This part holds a rod seal in the blind end of a small air cylinder and serves as the piston's forward stop.

- Datum: the shoulder where the 6 mm bore ends
- Seat beyond it: 5.5 H7 as cut, 1.6 mm deep, in aluminium; anodising closes it by 0.01 mm
- Behind the seat: a nitrile U-cup, 3 x 4.5 x 1.1 mm, its lips facing this part; air must reach them
- A 2.97 mm rod slides through the middle and is guided elsewhere
- A urethane washer on the piston, 3 x 4.6 mm, lands on it at every opening, then rests with 2 N of spring force
- It goes in through the 6 mm bore and must stay put without other parts
- 5,000 a year

The ring must stay put without other parts, so it holds itself by a press fit. It is 5.54 h7 in a 5.5 H7 seat, which gives 0.016 to 0.040 mm of interference as cut, and 0.01 more after anodising. It still passes the 6 mm bore freely.

The length of 1.6 mm fills the seat, so the stop face is level with the bore's shoulder. The 3.2 mm hole leaves about 0.1 mm round the rod: the rod never touches it, air reaches the seal's lips, and the seal cannot come out. The face between 3.2 mm and the outer chamfer backs almost the whole washer.

Brass C360 is turned from bar and parted off. Both outer edges have a 0.2 mm chamfer, so the ring can be pressed in either way round.

The model, in build123d:

```python
"""Seal retainer."""

from build123d import *

BREAK = 0.1  # broken edges of turned pieces
RETAINER_SEAT_D, RETAINER_L, RETAINER_HOLE = 5.5, 1.6, 3.2
RETAINER_D = RETAINER_SEAT_D + 0.04  # press fit
UP = (Align.CENTER, Align.CENTER, Align.MIN)

with BuildPart() as retainer:
    Cylinder(RETAINER_D / 2, RETAINER_L, align=UP)
    chamfer(retainer.edges().filter_by(GeomType.CIRCLE), 2 * BREAK)
    Hole(RETAINER_HOLE / 2)

result = retainer.part
```
